Design the rear end shield of a hoist's 1.5 kW fan-cooled motor. Distances run rearward from the frame's rear face.

- The frame is 174 mm square, with a 150 mm bore free for 4.5 mm. Four M8 screws, on 118 × 148 mm, clamp fan cover and shield to it. The cover's seats lie at 6 mm.
- A 6203 bearing (17 × 40 × 12) sits from 9 to 21 mm. Its outer ring must slide against a wave washer, 1.9 mm high, that pushes with 70 N.
- The 16 mm shaft goes on to a fan, which starts at 33 mm.
- The winding's head is 138 mm in diameter and reaches 13 mm.
- The fan's air must enter cooling grooves that lie outside a 159 mm circle.
- The rotor weighs about 4 kg and has an air gap of 0.3 mm.
- Protection is IP54. Make 3,000 a year; tooling is to be repaid in three years.

With only 0.3 mm of air gap, the bearing must sit true to the frame. A spigot 4 mm long, 0.07 mm under the frame's 150 mm bore, centres the shield. It is turned in one chucking with the 40 mm bearing seat.

The shield is a dish, die-cast in A380. At 3,000 a year a die suits this thin shape, and only the joint face, the fits and the screw holes need cutting. Its floor is about 4 mm thick and its side wall about 5 mm. The inside clears the winding's head by 3 mm all round.

The seat is deep enough for the bearing and the wave washer behind it, so the ring can slide as the shaft grows warm. A 17 mm hole lets the 16 mm shaft through to the fan. It leaves a gap of 0.5 mm all round, which keeps out neither dust nor splashes. A plain 6203 would let both through to the winding. For IP54 the bearing is therefore the sealed type, 6203-2RS, whose rubber lips close the way between its rings. It measures the same 17 × 40 × 12, so the seat fits it as it is.

The dish is at most 156 mm across, inside the 159 mm circle of the grooves. Only four ears, 19 mm wide and 6 mm thick, reach out to the screws. The fan's air passes between them.

The part in OpenSCAD (millimetres):

```openscad
// End shield. Z runs forward along the motor's axis; the frame's rear face lies at Z = -195.

$fn = 144;

DIE_STOCK = 0.6;
SPIGOT_L = 4;
SPIGOT_PLAY = 0.07;
SPIGOT_LEAD = 0.8;
MOTOR_W = 174;
FRAME_BACK = -195;
MOTOR_SCREWS = [for (x = [-59, 59], y = [-74, 74]) [x, y]];
STATOR_D = 150;
HEAD_R = 69;
FAN_SEAT = 16;
WAVE_H = 1.9;
EAR_BACK = -201;
REAR_SEAT = -216;
LEAD_IN = 0.5;
EAR_W = 19;
EAR_HOLE_D = 9;
EPS = 0.01;

face = FRAME_BACK + DIE_STOCK;
lip = FRAME_BACK + SPIGOT_L + DIE_STOCK;
floor_z = REAR_SEAT - WAVE_H;

function xy(p) = [p[0], p[1]];
function unit(v) = v / norm(v);

function arc(mid, from, to, r) =
    let (
        s = from - mid,
        e = to - mid,
        start = atan2(s[1], s[0]),
        sweep = atan2(s[0] * e[1] - s[1] * e[0], s * e),
        steps = ceil(abs(sweep) / 12)
    )
    [for (i = [0 : steps]) mid + r * [cos(start + sweep * i / steps), sin(start + sweep * i / steps)]];

function corner(before, c, after) =
    let (
        p = xy(c),
        u = unit(xy(before) - p),
        v = unit(xy(after) - p),
        size = len(c) == 3 ? c[2] : 0,
        half = acos(u * v) / 2
    )
    size == 0 ? [p]
    : size < 0 ? [p - size * u, p - size * v]
    : arc(p + unit(u + v) * size / sin(half), p + u * size / tan(half), p + v * size / tan(half), size);

// A polygon from corners [x, y], [x, y, radius] or [x, y, -chamfer].
module outline(corners) {
    n = len(corners);
    polygon([for (i = [0 : n - 1])
        each corner(corners[(i + n - 1) % n], corners[i], corners[(i + 1) % n])]);
}

// A drafted ear with a rounded end, from the face down to its back.
module ear(spot, radius = 1, draft = 3) {
    depth = face - EAR_BACK;
    hull()
        for (p = [0.7 * spot, spot])
            translate([p[0], p[1], 0])
                rotate_extrude($fn = 72)
                    outline([
                        [0, face],
                        [EAR_W / 2, face],
                        [EAR_W / 2 - depth * tan(draft), EAR_BACK, radius],
                        [0, EAR_BACK]
                    ]);
}

// Profile that machines a spigot that stands on a face, with its lead-in.
module spigot(d, face, end) {
    out = end > face ? 2 : -2;
    r = (d - SPIGOT_PLAY) / 2;
    outline([
        [r, face],
        [2 * MOTOR_W, face],
        [2 * MOTOR_W, end + out],
        [r - 12, end + out],
        [r - 12, end],
        [r, end, -SPIGOT_LEAD]
    ]);
}

// housing seat 6203-2RS, sealed for IP54; the ring slides against a wave washer
module end_shield_bore() {
    outline([
        [0, REAR_SEAT + 13 + EPS],
        [20 + LEAD_IN, REAR_SEAT + 13 + EPS],
        [20 + LEAD_IN, REAR_SEAT + 13],
        [20, REAR_SEAT + 12],
        [20, floor_z],
        [FAN_SEAT / 2 + 0.5, floor_z],
        [FAN_SEAT / 2 + 0.5, REAR_SEAT - 7 - EPS],
        [0, REAR_SEAT - 7 - EPS]
    ]);
}

module casting_outside() {
    rotate_extrude()
        outline([
            [0, REAR_SEAT - 7],
            [22, REAR_SEAT - 7],
            [76, REAR_SEAT, 4],
            [78, face],
            [STATOR_D / 2 + 0.7, face, 0.8],
            [STATOR_D / 2 + 0.4, lip],
            [0, lip]
        ]);
    // the air passes between its ears into the frame's grooves
    for (spot = MOTOR_SCREWS)
        ear(spot);
}

module casting_inside() {
    outline([
        [0, lip + EPS],
        [HEAD_R + 3.6, lip + EPS],
        [HEAD_R + 2.9, REAR_SEAT + 3.5, 2],
        [25.2, REAR_SEAT - 2.5, 3],
        [24.5, REAR_SEAT + 13, 1],
        [19.7, REAR_SEAT + 13],
        [19, floor_z + DIE_STOCK, 0.8],
        [16, floor_z + DIE_STOCK],
        [15.5, floor_z - 1, 0.8],
        [0, floor_z - 1]
    ]);
}

difference() {
    casting_outside();

    rotate_extrude()
        union() {
            casting_inside();
            spigot(STATOR_D, FRAME_BACK, FRAME_BACK + SPIGOT_L);
            end_shield_bore();
        }

    // screw holes
    for (spot = MOTOR_SCREWS)
        translate([spot[0], spot[1], EAR_BACK - 1])
            cylinder(d = EAR_HOLE_D, h = FRAME_BACK - EAR_BACK + 2, $fn = 72);
}
```
